We need the removable panel that closes the service opening in the right side of a bench instrument's steel case. Behind it are a syringe and a valve.

Datum: the opening's front upper corner, measured rearwards and down. The opening is 216 mm wide. Its lower border is the plinth's edge: level at 250 down as far as 150 back, then sloping to 283 down at 203 back, with the two corners rounded to 80 and 115 mm.

The surrounding cover is 1.5 mm thick, and the panel rests on surfaces level with the cover's inside. M3 nuts wait there at (43, 5.5), (173, 5.5), (11.5, 241), (121.5, 241) and (203.5, 266.5). The instrument runs on 230 V mains, so the panel must be earthed: a lead with an M4 ring comes from the chassis to its inside at (190, 55).

It must lie flush, with an even gap. It carries no load beyond handling and is wiped with ethanol. 200 a year.

Flush on seats 1.5 mm deep means a flat 1.5 mm sheet, so I use the cover's kind of steel, DC01, laser-cut and powder-coated. The laser follows the plinth's curve at no extra cost.

I leave 0.4 mm at the front, rear and top, and lift the lower edge by the same 0.4 mm. The blank is 215.2 mm wide, 249.2 mm high at the front and about 280 mm at the rear, where the curve has not quite levelled out.

The five holes are 3.6 mm, countersunk to 5.6 mm at 90 degrees for M3 screws. The countersink is 1 mm deep, which leaves 0.5 mm of straight hole under it. At the top the countersinks keep 2.3 mm of metal to the edge. There are no folds: the seats behind hold the sheet flat.

Through the paint, the screws can't be relied on to earth the panel. An M4 x 8 weld stud therefore goes on its inside at (190, 55), with thread and flange masked before coating. It is a bought part and is not in the model.

The model, in CadQuery:

```python
"""Hatch, in the case's coordinates: x runs rearwards, z up, and the outside faces -y.

The opening's front upper corner is at x = 240, z = 305.
"""

import cadquery as cq

T = 1.5
HALF = 155
FOOT = 8
SEAM = 0.4
INNER = HALF - T
WAVE_HIGH, WAVE_LOW, WAVE_FROM, WAVE_TO, WAVE_RADII = 55, 22, 390, 443, (80, 115)
HATCH_FROM, HATCH_TO, HATCH_TOP = 240, 456, 305
SCREW_X = [31.5 + 110 * i for i in range(5)]
SCREW_HIGH = 64
CASE_HEAD = 5.6
CASE_HOLE = 3.6

HATCH_TO_PAN = [(SCREW_X[2], SCREW_HIGH), (SCREW_X[3], SCREW_HIGH), (443.5, 38.5)]
HATCH_TO_STRIP = [((HATCH_FROM + HATCH_TO) / 2 + side * 65, HATCH_TOP - 5.5) for side in (-1, 1)]


def wave(lift=0):
    """All that lies under the plinth's curved edge, on the right side."""
    high, low = WAVE_HIGH + lift, WAVE_LOW + lift
    under = (
        cq.Workplane("XZ", origin=(0, -INNER, 0))
        .polyline([(0, 0), (500, 0), (500, low), (WAVE_TO, low), (WAVE_FROM, high), (0, high)])
        .close()
        .extrude(T)
    )
    for x, z, radius in zip((WAVE_FROM, WAVE_TO), (high, low), WAVE_RADII):
        corner = cq.selectors.NearestToPointSelector((x, -INNER - T / 2, z))
        under = under.edges("|Y").edges(corner).fillet(radius)
    return under


hatch = (
    cq.Workplane("XY", origin=(HATCH_FROM + SEAM, -HALF, FOOT))
    .box(HATCH_TO - HATCH_FROM - 2 * SEAM, T, HATCH_TOP - SEAM - FOOT, centered=False)
    .cut(wave(SEAM))
    .copyWorkplane(cq.Workplane("XZ", origin=(0, -HALF, 0)))
    .pushPoints(HATCH_TO_PAN + HATCH_TO_STRIP)
    .cskHole(CASE_HOLE, CASE_HEAD, 90)
)

result = hatch
```
